- Sets the open position of latched hinges on a satellite. The turning half's ear comes to rest against it.
- Datum: the face of the fixed plate, which has an M6 thread for it, at least 10 mm deep.
- The ear's edge, of 12 mm radius, rests nominally 8 mm from the thread's axis. It must be adjustable by at least 0.8 mm either way at assembly, then stay fixed.
- Height of the ear above the plate: 5 to 15 mm on three hinges, 4.9 to 16.5 mm on two, and 11.5 to 26.5 mm on the two highest.
- Worst push from the ear: 2.1 kN, at the highest ear.
- No servicing in orbit.
- Seven a year.

Shims would mean taking the joint apart for each trial. A round stop with its hole off centre is simply turned until the ear sits right, and then clamped by its screw.

It is 16 mm in diameter, so its edge stands 8 mm from the axis. The hole lies 1 mm off centre, which moves the edge by up to 1 mm either way. At its thinnest the wall is just under 4 mm.

A height of 20 mm meets every ear, the highest over 8 mm below the chamfer, and leaves 10 mm of an M6 x 30 in the plate. The 2.1 kN there tips the stop with about 33 N m. A screw tightened to 5.5 kN resists at least 38 N m, as the foot's edge is never nearer to it than 7 mm. Friction alone holds only about 1 kN sideways, so at the peak the stop may slip by the whole play of its hole: 0.1 mm on a full 6 mm screw, and 0.3 mm on a thread at its thinnest. It must therefore be pressed away from the ear, hard against its screw, while that is tightened; then it has no play left to slip.

I turn it from 303 stainless, which the ear won't dent easily, and drill the hole 6.1 mm.

The model, in CadQuery:

```python
"""Eccentric stop."""

import cadquery as cq

STOP_D = 16
STOP_H = 20
STOP_THROW = 1

result = (
    cq.Workplane("XY")
    .circle(STOP_D / 2)
    .extrude(STOP_H)
    .faces(">Z")
    .edges()
    .chamfer(0.5)
    .cut(cq.Workplane("XY").center(STOP_THROW, 0).circle(6.1 / 2).extrude(STOP_H))
)
```
